Front lid for a robot's control box with 230 V inside; one per robot, 400 a year.

The box is 430 mm wide and 424 mm high outside, over its roof and floor. Take the middle of its open front as zero, y sideways and z up. Four M4 nuts sit in the box's side lips at y = ±206, z = ±150.

The lid carries an emergency stop and the main switch's handle, both with a 22 mm neck. The stop belongs at y = -135, z = -34. The handle must line up with the breaker's square shaft at y = -119, z = -138, and has a 3 mm peg 20 mm above its axis to keep it from turning. An M5 earth stud goes at y = -160, z = 86.

Somebody will hit the stop with a fist. Drips and oil mist must not run in at the top. Service opens the lid a few times a year.

A tray-shaped lid suits this: one laser-cut blank of 1.5 mm DC01, bent twice and powder-coated.

The top and bottom edges turn back as 14 mm flanges that lap over roof and floor. They shed falling drips at the top and stiffen the sheet across its width against a blow on the stop. I leave 2 mm between each flange and the box, so the coated lid still goes on and the handle can find its shaft. Left open at the top, this gap would let oil that settles on the flat roof creep through it and in behind the lid. So I ask the box's designer for a strip of oil-resistant closed-cell foam on the roof, 10 mm wide and 5 mm thick, stuck on over the full 430 mm with its front edge 13 mm behind the roof's. It dams the oil, and the 14 mm flange presses 1 mm into it as the lid is screwed on, without lifting the lid. The model still lacks this strip; until it is on, the gap stays open and the box must not go into use. The sides stay flat and end flush at 430 mm, where the box's lips support them.

Stop and handle get 22.3 mm holes at their given places, and the peg a 3.4 mm hole, so the handle can't twist in its seat. The earth stud has a 5.5 mm hole; the coating must be bared round it. Four 4.5 mm holes take the M4 screws. Hinges would cost more and aren't needed for a few openings a year.

The part in FreeCAD (millimetres):

```python
"""Box lid. Its flanges lap over roof and floor; its origin is the middle of its inner face."""

import FreeCAD as App
import Part
from FreeCAD import Vector

UP, IN = Vector(0, 0, 1), Vector(-1, 0, 0)
CLEAR = {3: 3.4, 4: 4.5, 5: 5.5, 6: 6.6, 8: 9, 10: 11, 12: 13.5}  # ISO 273 medium
SHEET = 1.5  # covers
BOX_X, BOX_Y, BOX_Z = -470, -65, 694  # middle of the box's rear wall, from the robot's zero; STOP_AT, BREAKER_AT and LID_EARTH are y and z from there too
BOX_W = 430
BOX_H = 421
LID_BOLTS_Y, LID_BOLTS_Z = (-206, 206), (-150, 150)
STOP_AT = (-200, 660)
PANEL_HOLE = 22.3
HANDLE_PEG = 20
BREAKER_AT = (-184, 556)
LID_EARTH = (-225, 780)


def grid(xs, ys, zs):
    """Every point of the given coordinates; each is one number or several."""
    xs, ys, zs = (v if isinstance(v, (tuple, list)) else (v,) for v in (xs, ys, zs))
    return [Vector(x, y, z) for x in xs for y in ys for z in zs]


def shifted(points, by):
    return [p + by for p in points]


def holes(points, way, d, depth):
    return [Part.makeCylinder(d / 2, depth, p, way) for p in points]


def block(x0, x1, width, height, radius):
    """A block centred in y and z, with its upper and lower edges at x0 rounded."""
    box = Part.makeBox(x1 - x0, width, height, Vector(x0, -width / 2, -height / 2))
    edges = [e for e in box.Edges
             if abs(e.CenterOfMass.x - x0) < 1e-4 and abs(e.CenterOfMass.y) < 1e-4
             and abs(abs(e.CenterOfMass.z) - height / 2) < 1e-4]
    return box.makeFillet(radius, edges)


BOX = Vector(BOX_X, BOX_Y, BOX_Z)

t, z = SHEET, BOX_H / 2 + 2.5 * SHEET + 0.5  # z is the middle of the flange's metal
lid = block(-t, 14, BOX_W, 2 * z + t, 2 * t)  # the upper flange's edge is to press 1 mm into a foam strip, which the box's roof still lacks
lid = lid.cut(block(0, 14 + 10, BOX_W + 20, 2 * z - t, t))

cuts = holes(grid(0, LID_BOLTS_Y, LID_BOLTS_Z), IN, CLEAR[4], t)
cuts += holes(shifted(grid(BOX_X, *STOP_AT) + grid(BOX_X, *BREAKER_AT), BOX * -1), IN, PANEL_HOLE, t)
cuts += holes(shifted(grid(BOX_X, *BREAKER_AT), UP * HANDLE_PEG - BOX), IN, CLEAR[3], t)
cuts += holes(grid(0, LID_EARTH[0] - BOX_Y, LID_EARTH[1] - BOX_Z), IN, CLEAR[5], t)
lid = lid.cut(cuts)

result = lid
Part.show(result)
```
